A block at the rear of a lathe steady rest turns oil pressure into the closing stroke. Datum: middle of its front face; depths run back, y across, z up.

- It sits in a notch 60 wide and 36 deep with 3.5 mm corners, in a housing 76 high, against two covers. Each cover has an M8 thread: (y 22, z 28.5) and (−22, −28.5). A straight driver comes from the rear.
- Gland: flange 55 x 4, body 51.95 to depth 11.5, nose to 13.5.
- Piston: 49.9 diameter, 11.7 long, travel 57.8, with an O-ring.
- Two G1/8 hoses from above, with stud ends 8 long; 50 bar.
- A check valve insert, 28 long, with a 7.14 mm press band at its outlet end and its inlet 9.9 mm from there, must hold the closing side if a hose bursts. Front-port pressure on its nose opens it. An M8x1 plug, 8 long, shuts it in from the rear.
- A tag on top, on two 2 mm rivets 45 apart.
- 200 a year.

Adding up the depths gives the bore: 13.5 + 57.8 + 11.7 = 83 mm. With a 6 mm floor the block is 89 long. It is 59 x 73 mm in section, inside the notch and the housing height, milled from C45, with the bore finished to H7 for the seal.

A 52 mm gland seat leads into the 50 mm bore by a 30° ramp, so the O-rings are not cut going in. The flange recess is 4.2 deep for a 4 mm flange, so the block itself seats on the covers.

Each M8 screw carries 4.9 kN from a pocket in the block's edge, with a 10 mm driver hole behind. The pocket floor slopes past the bore. Under the pocket the wall is thinnest beside the gland seat, at 2 mm: 5 × 52/(2 × 2) = 65 MPa.

The valve lies in a gallery under the ports, drilled from the rear. The rear port stands at depth 71, right over the valve's inlet. A window joins its outlet to the bore, so no hose lies between valve and piston. The valve goes in through the plug's M8x1 thread. The reamer for its seat passes there too and would open the usual 7.0 mm core to 7.12 mm, still 0.02 mm too small for the press band, which the thread's crests would score. So over the thread's length the core is drilled 7.2 mm before tapping. That is 0.05 mm over the 6H limit, but the plug holds back only 5 × π × 8²/4 = 250 N.

The part in OpenSCAD (millimetres):

```openscad
// Cylinder.

$fn = 96;
eps = 0.01;

M8_FINE = [8, 1, 7.2];  // core drilled 0.2 over the usual, so that the valve's press band passes the thread
G1_8 = [9.728, 0.907, 8.8];  // ISO 228 G1/8
RUN_OUT = 3;  // pitches of drilled hole under a blind thread
PRESS_UNDER = 0.02;
WAY_D = 3;  // of the oil ways to the rod side and the valve
RIVET_D = 2;
RIVET_DEPTH = 4;
TAG_AT = [-39.5, -1];
TAG_PITCH = 45;
CYL_L = 89;
CYL_W = 59;
CYL_H = 73;
CYL_EDGE_R = 4;  // clears the notch's corners
POCKET_FROM = 10;
POCKET_TO = 51;
POCKET_Y = 7.5;
POCKET_R = 3.5;
POCKET_Z = 27;
POCKET_SLOPE = 38;  // the floor slopes past the bore
POCKET_FLOOR = 29;
POCKET_RUN_OUT = 7;
CYL_SCREW_Y = 22;
CYL_SCREW_Z = 28.5;
CYL_SCREW_HOLE = 9;
DRIVER_HOLE = 10;  // from the rear into each pocket, for a straight driver
PORT_DEPTHS = [13, 71];
PORT_Y = -20.5;
PORT_THREAD = 8.5;
BORE_D = 50;
BORE_DEPTH = 83;
SEAT_D = 52;
SEAT_DEPTH = 14;
SEAL_LEAD = 30;  // the piston's seal stays behind the bore's lead-in when the jaws are shut
VALVE_Y = -23.5;
VALVE_Z = 20;
VALVE_D = 7.14;
VALVE_L = 28;
VALVE_SINK = 8.1;
GALLERY_D = 6.8;
GALLERY_L = 68;
GALLERY_THREAD = 9.5;
OUTLET_D = 32;
OUTLET_W = 4;
OUTLET_AT = [-10.5, 9];
WAY_PIVOT = 4;
// port, y, diameter, length, slant to the rear, slant inward
WAYS = [
    [0, 0, WAY_D, 17, 0, 12],
    [0, 0, 2.5, 15.5, 32, -13],
    [1, -2.5, WAY_D, 12, 0, 0],
];
FLANGE_D = 55;
FLANGE_T = 4;
FLANGE_GAP = 0.3;
RECESS_DEPTH = FLANGE_T + 0.2;  // the block seats on the covers, not on the flange

PORTS = [for (depth = PORT_DEPTHS) [-depth, PORT_Y, CYL_H / 2]];
TAG_HOLES = [for (s = [1, -1]) [TAG_AT[0] + s * TAG_PITCH / 2, TAG_AT[1], CYL_H / 2]];

// Drilled down from the origin; point = 0 leaves a flat bottom
module blind_hole(d, depth, point = 118) {
    tip = point > 0 ? d / 2 / tan(point / 2) : 0;
    rotate_extrude()
        polygon([[0, eps], [0, -depth - tip], [d / 2, -depth], [d / 2, eps]]);
}

module tapped_hole(thread, depth, point = 118) {
    blind_hole(thread[0], depth, 0);
    blind_hole(thread[2], depth + RUN_OUT * thread[1], point);
}

module rounded_rectangle(l, w, r) {
    offset(r = r)
        square([l - 2 * r, w - 2 * r], center = true);
}

module body() {
    translate([0, 0, -CYL_H / 2])
        linear_extrude(CYL_H)
            hull() {
                translate([-CYL_L, -CYL_W / 2])
                    square([CYL_L - CYL_EDGE_R, CYL_W]);
                for (s = [1, -1])
                    translate([-CYL_EDGE_R, s * (CYL_W / 2 - CYL_EDGE_R)])
                        circle(CYL_EDGE_R);
            }
}

// Flange recess, gland seat and bore, with a lead-in for each O-ring
module cylinder_bore() {
    recess = (FLANGE_D + FLANGE_GAP) / 2;
    seat = SEAT_D / 2;
    bore = BORE_D / 2;
    ramp = (seat - bore) / tan(SEAL_LEAD);
    rotate([0, 90, 0])
        rotate_extrude()
            polygon([
                [0, eps],
                [recess, eps],
                [recess, -RECESS_DEPTH],
                [2 * seat - bore, -RECESS_DEPTH],
                [seat, -RECESS_DEPTH - ramp],
                [seat, -SEAT_DEPTH],
                [bore, -SEAT_DEPTH - ramp],
                [bore, -BORE_DEPTH],
                [0, -BORE_DEPTH],
            ]);
}

// A screw pocket, with a hole for the driver behind it
module screw_pocket() {
    middle = -(POCKET_FROM + POCKET_TO) / 2;
    translate([middle, POCKET_Y + CYL_W / 2, POCKET_Z])
        linear_extrude(CYL_H)
            rounded_rectangle(POCKET_TO - POCKET_FROM, CYL_W, POCKET_R);
    rotate([-POCKET_SLOPE, 0, 0])
        translate([middle, CYL_W / 2 - POCKET_RUN_OUT - POCKET_R, POCKET_FLOOR])
            linear_extrude(CYL_H)
                rounded_rectangle(POCKET_TO - POCKET_FROM, CYL_W, POCKET_R);
    translate([0, CYL_SCREW_Y, CYL_SCREW_Z])
        rotate([0, 90, 0])
            blind_hole(CYL_SCREW_HOLE, POCKET_FROM);
    translate([-CYL_L, CYL_SCREW_Y, CYL_SCREW_Z])
        rotate([0, -90, 0])
            blind_hole(DRIVER_HOLE, CYL_L - POCKET_TO);
}

module valve_gallery() {
    translate([-CYL_L, VALVE_Y, VALVE_Z])
        rotate([0, -90, 0]) {
            blind_hole(M8_FINE[0], GALLERY_THREAD, 0);
            blind_hole(VALVE_D - PRESS_UNDER, VALVE_SINK + VALVE_L, 0);
            blind_hole(GALLERY_D, GALLERY_L);
        }
}

module oil_way(port, y, d, length, rear, inward) {
    slant = [tan(rear), -tan(inward)];
    translate(PORTS[port] + [0, y, -WAY_PIVOT])
        rotate([0, atan(norm(slant)), atan2(slant[1], slant[0])])
            blind_hole(d, length);
}

difference() {
    body();
    cylinder_bore();
    // Screw pockets in two opposite edges
    for (turn = [0, 180])
        rotate([turn, 0, 0])
            screw_pocket();
    for (port = PORTS)
        translate(port)
            tapped_hole(G1_8, PORT_THREAD, 0);
    // Valve gallery, its window into the bore, and the oil ways
    valve_gallery();
    translate([-BORE_DEPTH, OUTLET_AT[0], OUTLET_AT[1]])
        rotate([0, 90, 0])
            cylinder(d = OUTLET_D, h = OUTLET_W);
    for (way = WAYS)
        oil_way(way[0], way[1], way[2], way[3], way[4], way[5]);
    for (hole = TAG_HOLES)
        translate(hole)
            blind_hole(RIVET_D, RIVET_DEPTH, 140);
}
```
